The steel cabinet for a lifter's pump and gauges needs a top that sheds rain, stiffens the shell and holds the upper edge of a removable side cover; 80 a year. The shell is 1.5 mm sheet, 314 mm deep outside, and measured from its inner wall's outer face and its front, the front runs 135 mm outward, slants back by 30 degrees for 24 mm, and then turns on to the cover, whose inner face lies at 162.5 mm and starts 22 mm behind the front. The cover is held by two M4 screws, 9.5 mm below the top and 39 and 298 mm from the front, and the equipment inside, which goes in and out sideways, reaches to 22 mm below the top.

A folded sheet can be both lid and screw strip. This one is 1.52 mm DC01, the shell's own gauge, laser-cut with its holes and bent once; it is welded in and then painted with the shell.

The flat part fits inside the walls, 311 mm deep, and its outer front corner follows the slanted cover. Two rounded corners clear the bends of the shell.

On the open side a lip turns down 17 mm. Its outer face lies at 162.5 mm, so the cover rests flat on it, and it ends 5 mm above the equipment, which can still slide out below. The lip also stiffens the roof's free edge. It stops short of the slant, with a relief beside the bend. That alone would let rain in: between the relief, the lip's front end and the cover, a hole about 12 mm long and up to 4.6 mm wide would stay open to the sky. So a flat tab of the roof fills this corner, and leaves at most 1 mm to the cover. It is too short to reach the die's far shoulder, and stays flat when the lip is bent. The slit between tab and lip, 1.5 mm wide, is welded shut after bending and dressed flush, so the cover still lies flat. The seam between roof and cover gets a bead of silicone each time the cover goes on.

Two turns of M4 thread are all that this sheet could hold. The lip therefore has 5.4 mm holes for pressed-in nuts, 259 mm apart.

The model, in CadQuery:

```python
"""Gauge cabinet roof, drawn upside down: z runs down from its top.

The cabinet's front is at x = -384, the outer face of its inner wall at y = 0, and outward is -y.
"""

from math import cos, radians, sin
import cadquery as cq

T_SKIN = 1.52
CLINCH_HOLE = {3: 4.2, 4: 5.4, 5: 6.4}
CAB_W = 162.5
CAB_FRONT = -384
CAB_BACK = -70
CAB_FACE, CAB_BEVEL, CAB_BEVEL_TURN, CAB_LIP, CAB_RELIEF = 135, 24, 30, 17, 4
COVER_KNEE = -362
COVER_Y = (-345, -86)
COVER_INSET = 9.5

KNEE = (CAB_FRONT, CAB_FACE)
BEVEL_TIP = (
    KNEE[0] + CAB_BEVEL * cos(radians(90 - CAB_BEVEL_TURN)),
    KNEE[1] + CAB_BEVEL * sin(radians(90 - CAB_BEVEL_TURN)),
)


def cabinet_end():
    """The roof before it is mirrored: x is the depth, y runs outward to the lip that takes the cover's screws."""
    front, back, lip = CAB_FRONT + T_SKIN, CAB_BACK - T_SKIN, COVER_KNEE + 3
    corner = (BEVEL_TIP[0] + 1, BEVEL_TIP[1] - 2)
    bend = 2 * T_SKIN  # outside radius

    sheet = (
        cq.Workplane("YZ", origin=(CAB_FRONT, 0, 0))
        .moveTo(0, 0)
        .lineTo(CAB_W - bend, 0)
        .tangentArcPoint((CAB_W, bend), relative=False)
        .lineTo(CAB_W, CAB_LIP)
        .lineTo(CAB_W - T_SKIN, CAB_LIP)
        .lineTo(CAB_W - T_SKIN, bend)
        .tangentArcPoint((CAB_W - bend, T_SKIN), relative=False)
        .lineTo(0, T_SKIN)
        .close()
        .extrude(CAB_BACK - CAB_FRONT)
    )
    blank = (
        cq.Workplane("XY")
        .polyline([
            (front, T_SKIN),
            (back, T_SKIN),
            (back, CAB_W + 1),
            (lip, CAB_W + 1),
            (lip, CAB_W - CAB_RELIEF),
            corner,
            (front, CAB_FACE - 1),
        ])
        .close()
        .extrude(CAB_LIP)
        .edges("|Z")
        .edges("<Y")
        .fillet(2)
    )
    # A flat tab keeps rain out of the corner before the lip; the slit between them is welded shut after bending.
    tab = (
        cq.Workplane("XY")
        .polyline([corner, (lip - T_SKIN, CAB_W - 0.5), (lip - T_SKIN, CAB_FACE)])
        .close()
        .extrude(T_SKIN)
    )
    holes = (
        cq.Workplane("XZ", origin=(0, CAB_W, 0))
        .pushPoints([(y, COVER_INSET) for y in COVER_Y])
        .circle(CLINCH_HOLE[4] / 2)
        .extrude(T_SKIN)
    )
    return sheet.intersect(blank).union(tab).cut(holes)


result = cabinet_end().mirror("XZ")
```
